A robot's wheel hub is pulled against a collar on its axle by one central M12 × 30 bolt, tightened to 45 kN, so that friction carries the drive torque. This piece passes the bolt's force to the hub's end. That end is a ring with a 30 mm bore and a 49.9 mm outside; the axle stops 1 mm short of it. Under the bolt head lies a pair of wedge-lock washers, 13 × 19.5. The wheel disc, with a 50 mm pilot hole, has to come off over this piece while the bolt stays tight. It sits in the open, in rain and road dirt. Yearly need: 240.

The force comes in on a small ring and leaves on a larger one, so this is a short plate in bending across the hub's bore. With the load at 8.1 mm radius and the support at 15.5, the moment over a diameter is 45,000 × 7.4 / π = 106 N·m. A section (46 − 13) wide and 8 thick has 352 mm³, which gives 300 MPa. That is close to the yield of C45, so I go no thinner: 6 mm would see 535 MPa and dish, and the bolt would lose its pull.

The outside is 46, which leaves 2 mm all round inside the wheel's pilot hole. The bore is 13, the close clearance for M12. It bears on the hub alone, since the axle's end lies lower.

It is turned from bar with its edges broken by 0.5, then zinc-plated and passivated black against the weather.

CAD program (CadQuery, mm):

```python
"""Hub washer."""

import cadquery as cq

CLEAR = {3: 3.4, 4: 4.5, 5: 5.5, 6: 6.6, 8: 9, 10: 11, 12: 13}

HUB_WASHER_T = 8

# under the M12 bolt's 45 kN the axle's collar holds the hub with 130 N m
result = (
    cq.Workplane("XY")
    .circle(46 / 2)
    .circle(CLEAR[12] / 2)
    .extrude(HUB_WASHER_T)
    .faces("|Z")
    .edges()
    .chamfer(0.5)
)
```
